Each valve plug needs three of these, 90,000 a year: the piece that takes current from a fitter's wire to a flat blade on the coil.

Take the nylon deck under the terminal as datum, on the middle of the blade. The blade is 6.3 mm wide and 0.8 mm thick; its tip comes to 4.5 mm below the deck, and it is pushed in from underneath. The deck is 2.6 mm thick and will be slotted to suit. Under it is a cell 5.7 mm across the blade's thickness and 2.6 mm along its width, open to 15 mm below.

The wire, up to 1.5 mm², is clamped on top by an M3 x 5 screw and a 6.5 mm square plate, 4.25 mm from the blade's middle, along the blade's width. There is room 6.7 mm wide, to 7.6 mm from the blade. A hole of 3.96 mm under the screw is free for you. Plugging must not push the piece out. Current stays under 0.5 A, in damp surroundings.

One strip of 0.76 mm brass can be spring, conductor and terminal, so the contact is stamped and bent in one piece, then nickel plated against damp.

A fork hangs down 12.6 mm and straddles the blade. Its gap is 0.64 mm, so a 0.8 mm blade spreads each prong by 0.08 mm. A prong 1.2 mm wide and about 8.4 mm long then presses with about 5 N, at roughly 230 MPa in its root. The mouth opens to 2.4 mm to find the blade. The slot ends 2.6 mm below the deck, clear of the blade's tip. At 4 mm wide the fork has room to spread in its cell.

Barbs of 0.3 mm on both edges bite into the deck's slot and hold the contact when the plug is pushed on.

The tab is bent over at 0.8 mm radius and is 6.5 mm wide, like the clamp plate. A drawn collar, 0.9 mm deep, gives the M3 thread 1.66 mm in thin strip.

CAD program (FreeCAD, mm):

```python
"""Contact. A fork that grips the blade, and a tab with a tapped collar for the wire's screw."""

import math

import FreeCAD as App
import Part
from FreeCAD import Vector

WALL = 2
EDGE = 0.5
HEIGHT = 40
TOP = HEIGHT / 2
CONTACT_T, CONTACT_W, CONTACT_BEND, TAB_END, CLAMP_X = 0.76, 6.5, 0.8, 7.5, 4.25
FORK_X = -CONTACT_T / 2  # the fork grips the middle of its blade
FORK_L, FORK_W, FORK_SLOT, FORK_MOUTH, FORK_ROOT, FORK_GAP, FORK_BARB = 12.6, 4, 1.6, 2.4, 2.6, 0.64, 0.3
CLAMP_D = 3
CLAMP_COLLAR = 0.9


def fork_outline():
    """Half the fork, (y, z) from the root of its slot round prong and barb; z = 0 is the tab's underside."""
    return [(FORK_SLOT / 2, -FORK_ROOT), (FORK_SLOT / 2, 3 - FORK_L), (FORK_GAP / 2, 2 - FORK_L), (FORK_GAP / 2, 1.2 - FORK_L),
            (FORK_MOUTH / 2, -FORK_L), (FORK_W / 2, -FORK_L), (FORK_W / 2, -FORK_ROOT - EDGE),
            (FORK_W / 2 + FORK_BARB, 0.3 - FORK_ROOT), (FORK_W / 2 + FORK_BARB, 0.8 - FORK_ROOT),
            (FORK_W / 2, 0.8 - FORK_ROOT), (FORK_W / 2, -CONTACT_BEND - 0.1), (CONTACT_W / 2, -CONTACT_BEND - 0.1)]


def bent_strip():
    """The strip's section, bent from fork to tab, extruded across the contact."""
    y = -CONTACT_W
    inner_x = FORK_X + CONTACT_T
    bend_x = inner_x + CONTACT_BEND

    def on_bend(radius):
        d = radius * math.sqrt(0.5)
        return Vector(bend_x - d, y, -CONTACT_BEND + d)

    p1 = Vector(FORK_X, y, -TOP)
    p2 = Vector(FORK_X, y, -CONTACT_BEND)
    p3 = Vector(bend_x, y, CONTACT_T)
    p4 = Vector(TOP, y, CONTACT_T)
    p5 = Vector(TOP, y, 0)
    p6 = Vector(bend_x, y, 0)
    p7 = Vector(inner_x, y, -CONTACT_BEND)
    p8 = Vector(inner_x, y, -TOP)
    wire = Part.Wire([
        Part.LineSegment(p1, p2).toShape(),
        Part.Arc(p2, on_bend(CONTACT_BEND + CONTACT_T), p3).toShape(),
        Part.LineSegment(p3, p4).toShape(),
        Part.LineSegment(p4, p5).toShape(),
        Part.LineSegment(p5, p6).toShape(),
        Part.Arc(p6, on_bend(CONTACT_BEND), p7).toShape(),
        Part.LineSegment(p7, p8).toShape(),
        Part.LineSegment(p8, p1).toShape(),
    ])
    return Part.Face(wire).extrude(Vector(0, 2 * CONTACT_W, 0))


half = fork_outline() + [(CONTACT_W / 2, WALL)]
points = [Vector(TAB_END, y, z) for y, z in half + [(-y, z) for y, z in reversed(half)]]
outline = Part.Face(Part.makePolygon(points + points[:1])).extrude(Vector(-TOP, 0, 0))
contact = bent_strip().common(outline)

collar = Part.makeCylinder((CLAMP_D + CONTACT_T) / 2, CLAMP_COLLAR, Vector(CLAMP_X, 0, -CLAMP_COLLAR))
hole = Part.makeCylinder(CLAMP_D / 2, HEIGHT, Vector(CLAMP_X, 0, -TOP))
contact = contact.fuse(collar).cut(hole).removeSplitter()

result = contact
Part.show(result)
```
